- What it does: closes the lower end of a cabinet leg and takes the screw of a levelling foot.
- Leg: steel tube, 40 × 40 mm outside with a 3 mm wall and corners rounded to 5 mm outside, standing on the plate and joined to it for good.
- Levelling foot: M16 stud on the leg's axis. It passes right through and may stand up inside the leg. A lock nut tightens against the underside.
- Load: up to 1.7 kN down when the 350 kg machine rocks on two feet, and side pushes when it is moved.
- The underside stays within reach of hands when the foot is adjusted.
- Indoor floor, wet cleaning.
- Quantity: 80 a year, four to a machine.

The stud needs a full thread and the tube needs a base it can be welded to all round. A 40 × 40 mm block of S235, 16 mm thick, gives both, with its top edge chamfered for the weld. It is sawn from bright flat bar and tapped M16 straight through.

The thickness equals one thread diameter. Spread over the thread's cylinder, 1.7 kN is about 2 MPa (1,700 / (π × 16 × 16)), so the depth serves mainly to keep the stud upright when the machine is pushed. The lock nut then takes out the play.

The plate has the tube's outside size, so its sides are flush with the leg's; only its square corners stand out, about 2 mm past the tube's rounded ones. Flush sides leave no ledge for a fillet, and a square top edge would leave no groove for the weld: a bead on the closed seam would stand proud, and dressing it flush would take most of it away. So the plate has a 2 mm × 45° chamfer all round its top edge, which the weld fills and which still leaves 1 mm of the tube's wall seated. Its edges are tumbled, because fingers reach under it to turn the nut. It is powder-coated with the welded frame, with the thread masked.

The model, in CadQuery:

```python
"""Foot plate."""

import cadquery as cq

TUBE = 40
FOOT_PLATE_T = 16
WELD_BEVEL = 2  # leaves 1 of the tube's wall of 3 seated

result = (
    cq.Workplane("XY")
    .rect(TUBE, TUBE)
    .extrude(-FOOT_PLATE_T)
    .faces(">Z")
    .edges()
    .chamfer(WELD_BEVEL)  # groove for the weld to the leg
    .faces(">Z")
    .workplane()
    .hole(16)
)
```
